Design the fixed core of a small pilot valve's coil, which attracts a 4.8 mm plunger, stops it steel on steel, and vents the pilot air through its centre until the plunger's flush 1.6 mm rubber pad shuts that vent. From the stop plane backward, the coil former's 5 mm bore ends at 9.1 mm, a yoke 0.8 mm thick with a 3.2 mm hole begins at 9.7 mm, and a 1.5 mm exhaust tube reaches in on the axis to 7.6 mm; resin is later moulded round the back. The pad must be dented 0.1 mm to seal, air of up to 7 bar (10 bar in test) then surrounds it and mustn't creep along the former's bore, and a 0.34 N spring has to pull the plunger off again after a stroke of 0.25 mm. Plan for 140,000 a year and O-rings of 1 mm cord.

The core is turned from 430 stainless, which carries the flux and resists rust.

**Vent seat.** It stands 0.1 mm above the pole face, so it dents the pad just as steel meets steel. Its tip is 0.65 mm across, and air holds the pad there with 0.33 mm² × 0.7 MPa = 0.23 N. The 0.34 N spring can still free it; a 1 mm tip would hold with 0.55 N.

**Vent.** The 0.5 mm hole is 1.5 mm long. Behind it a 1.55 mm bore takes the exhaust tube and spares the fine drill a 10.7 mm hole.

**Seal.** The body is 4.8 mm across. A groove with a 3.5 mm root leaves 0.75 mm for the cord in the 5 mm bore, a 25% squeeze.

**Back.** A 6.6 mm rim, 0.6 mm thick, fills the space between former and yoke. It gives the flux a broad face into the yoke and takes the air's thrust, 19.6 mm² × 1.0 MPa = 20 N in test. A 3.1 mm pin centres the yoke.

The model, in build123d:

```python
"""Core. z runs backward from the tip of the vent seat; the stop plane is at z = 0.1."""

from build123d import *

RING_GROOVE = 1.3
SEAM_X = 83.5
LIFT = 0.25
ROOM_L = 7
ROOM_X = SEAM_X - ROOM_L
NOZZLE_H = 1
POLE_T = 3.5
CHEEK = 0.8
COIL_L = 14.7
COIL_X = SEAM_X + POLE_T + CHEEK
COIL_END = COIL_X + COIL_L
BOBBIN_END = COIL_END + CHEEK
CLOSURE_DENT = 0.05
PLUNGER_X = ROOM_X + NOZZLE_H - CLOSURE_DENT
PLUNGER_L = 16.5
VENT_TIP, VENT_FOOT, VENT_H = 0.65, 0.85, 0.1  # the core's raised seat: 0.7 MPa holds the closure on it with 0.23 N at most
CORE_X = PLUNGER_X + PLUNGER_L + LIFT - VENT_H
CORE_D, CORE_ROOT, CORE_RING, CORE_RIM, CORE_LIP, CORE_VENT = 4.8, 3.5, 6, 6.6, 0.6, (0.5, 1.55)
CORE_L, CORE_SEAT_L, CORE_PIN, CORE_PIN_L = BOBBIN_END - CORE_X, 1.5, 3.1, 0.9
UP = (Align.CENTER, Align.CENTER, Align.MIN)


def span(u0, u1, v0, v1, r=0, mode=Mode.ADD):
    """A rectangle given by its edges."""
    with Locations(((u0 + u1) / 2, (v0 + v1) / 2)):
        return RectangleRounded(u1 - u0, v1 - v0, r, mode=mode) if r else Rectangle(u1 - u0, v1 - v0, mode=mode)


def turned(*steps):
    """A solid round z from (diameter, from, to) steps."""
    with BuildPart() as piece:
        with BuildSketch(Plane.XZ):
            for d, start, end in steps:
                span(0, d / 2, start, end)
        revolve(axis=Axis.Z)
    return piece.part


end = CORE_L + CORE_LIP + CORE_PIN_L
with BuildPart() as core:
    add(turned((CORE_D, VENT_H, CORE_RING - RING_GROOVE / 2), (CORE_ROOT, VENT_H, CORE_L), (CORE_D, CORE_RING + RING_GROOVE / 2, CORE_L),
               (CORE_RIM, CORE_L, CORE_L + CORE_LIP), (CORE_PIN, CORE_L, end)))
    Cone(VENT_TIP / 2, VENT_FOOT / 2, VENT_H, align=UP)
    add(turned((CORE_VENT[0], 0, end), (CORE_VENT[1], CORE_SEAT_L, end)), mode=Mode.SUBTRACT)

result = core.part
```
